- Turned by a robot's elbow drive, it carries the forearm.
- Datum: the elbow axis, along x, where the arm's centre line crosses it; z up with the arm hanging.
- Elbow drive: output face on x = 23, looking along +x; 12 mm pilot, eight M4 threads on 29 mm. The upper arm round this drive has a 32 mm radius and ends at x = 22.
- Wrist servo: 36 mm case on the centre line, its back face at z = -45; four M3 threads on 28 mm. A 2 mm lead enters its 6 mm bore from above, through a bush for a 7 mm hole.
- Load: 8 kg held 256 mm from the elbow axis, in any direction. The drive peaks at 74 N m.
- One design for both arms, 100 a year; dry indoor use.

Drive face and servo back stand square to each other, so the bracket is an L, milled in one piece from 7075.

The upright leg is 6.5 mm thick. The M4 heads sink 4 mm into it and end flush. It tapers from a 21 mm radius at the elbow to 24 mm of width at the foot.

The foot is a plate, rounded to the servo's 36 mm, with a 7 mm hole for the lead's bush. It is 4 mm thick round the bush, and 7 mm from x = 5.5 to the upright leg, where the two M3 heads are sunk 3 mm. The thick part is 6 mm clear of the upper arm's round end. With the elbow fully bent, at 135 degrees, it passes the arm's neck, above that end, by 1.8 mm.

The foot's root is the weak place. With the forearm level and the elbow axis upright, 78.5 N acts 212 mm from it: 16.7 N m on a section of 24 x 7 mm gives 85 MPa. The 6.5 mm leg just above it takes about 95 MPa, a fifth of the yield of 7075.

The drive's peak sets the foot's thickness. 74 N m at the elbow is 289 N at the load, and twists the foot's root with 61 N m: about 190 MPa in shear, where 7075 yields at about 290. A foot of 4 mm throughout would see about 530 MPa there and yield. So would this one in a softer alloy such as 6061, which yields in shear at about 160.

The model, in FreeCAD:

```python
"""Elbow bracket."""

import math
import FreeCAD as App
import Part
from FreeCAD import Vector

LEAD_IN = 0.4  # chamfer of bores, pilots and shaft ends
CLEARANCE = {2: 2.4, 2.5: 2.9, 3: 3.4, 4: 4.5, 5: 5.5, 6: 6.6}
COUNTERBORE = {2: 4.3, 2.5: 5.1, 3: 6.1, 4: 7.6, 5: 9.2, 6: 10.7}
X, Z = Vector(1, 0, 0), Vector(0, 0, 1)


def bolt_circle(diameter, count):
    angles = [math.radians(180 / count + k * 360 / count) for k in range(count)]
    return [(diameter / 2 * math.cos(a), diameter / 2 * math.sin(a)) for a in angles]


def belt(radius, *corners):
    """A face that runs anticlockwise round a circle at the origin and then the corners (u, v)."""
    (u0, v0), (u1, v1) = corners[0], corners[-1]
    a = math.atan2(-v1, -u1) - math.asin(radius / math.hypot(u1, v1))
    b = math.atan2(v0, u0) + math.asin(radius / math.hypot(u0, v0))
    turn = (b - a) % math.tau
    start, middle, end = [Vector(radius * math.sin(t), -radius * math.cos(t), 0) for t in (a, a + turn / 2, b)]
    points = [end] + [Vector(u, v, 0) for u, v in corners] + [start]
    edges = [Part.Arc(start, middle, end).toShape()]
    edges += [Part.LineSegment(p, q).toShape() for p, q in zip(points, points[1:])]
    return Part.Face(Part.Wire(edges))


def clearance_hole(m, seat, way, grip, above):
    """Through hole for a screw, counterbored from above its seat."""
    head = Part.makeCylinder(COUNTERBORE[m] / 2, above, seat, way)
    return head.fuse(Part.makeCylinder(CLEARANCE[m] / 2, grip, seat, way * -1))


PILOT = 12
OUTPUT_GRIP = 2.5


def output_holes(face, thickness):
    """Pilot bore and screw holes of the flange that a drive's output turns."""
    centre = Vector(face, 0, 0)
    holes = [Part.makeCylinder(PILOT / 2, thickness, centre, X),
             Part.makeCone(PILOT / 2 + LEAD_IN, PILOT / 2, LEAD_IN, centre, X)]
    for y, z in bolt_circle(29, 8):
        holes.append(clearance_hole(4, Vector(face + OUTPUT_GRIP, y, z), X, OUTPUT_GRIP, thickness - OUTPUT_GRIP))
    return holes


SERVO = 36
SERVO_BORE = 6
BRACKET = 4


def servo_holes(bottom, thickness):
    holes = [clearance_hole(3, Vector(x, y, bottom + BRACKET), Z, BRACKET, thickness - BRACKET)
             for x, y in bolt_circle(28, 4)]
    holes.append(Part.makeCylinder((SERVO_BORE + 1) / 2, thickness, Vector(0, 0, bottom)))
    return holes


FOREARM_TOP = -45
ELBOW_FACE = 23
ROOT, ROOT_START = 7, 5.5  # the foot's thickness toward the upright leg, for the drive's peak, and the x where it starts, clear of the lead's bush


def make_elbow_bracket():
    top = FOREARM_TOP + BRACKET

    upright = belt(21, (-12, top), (-12, FOREARM_TOP), (12, FOREARM_TOP), (12, top))
    # profile (u, v) becomes (y, z)
    upright.Placement = App.Placement(Vector(ELBOW_FACE, 0, 0), App.Rotation(Vector(1, 1, 1), 120))
    upright = upright.extrude(X * 6.5)

    foot = belt(SERVO / 2, (ELBOW_FACE, -12), (ELBOW_FACE, 12))
    foot.translate(Vector(0, 0, FOREARM_TOP))
    foot = foot.extrude(Z * ROOT)
    foot = foot.cut(Part.makeBox(20 + ROOT_START, 40, ROOT - BRACKET, Vector(-20, -20, top)))  # thinner round the bush

    bracket = upright.fuse(foot).removeSplitter()
    for hole in output_holes(ELBOW_FACE, 6.5):
        bracket = bracket.cut(hole)
    for hole in servo_holes(FOREARM_TOP, ROOT):  # sinks the two heads in the thick part
        bracket = bracket.cut(hole)
    return bracket.removeSplitter()


result = make_elbow_bracket()
Part.show(result)
```
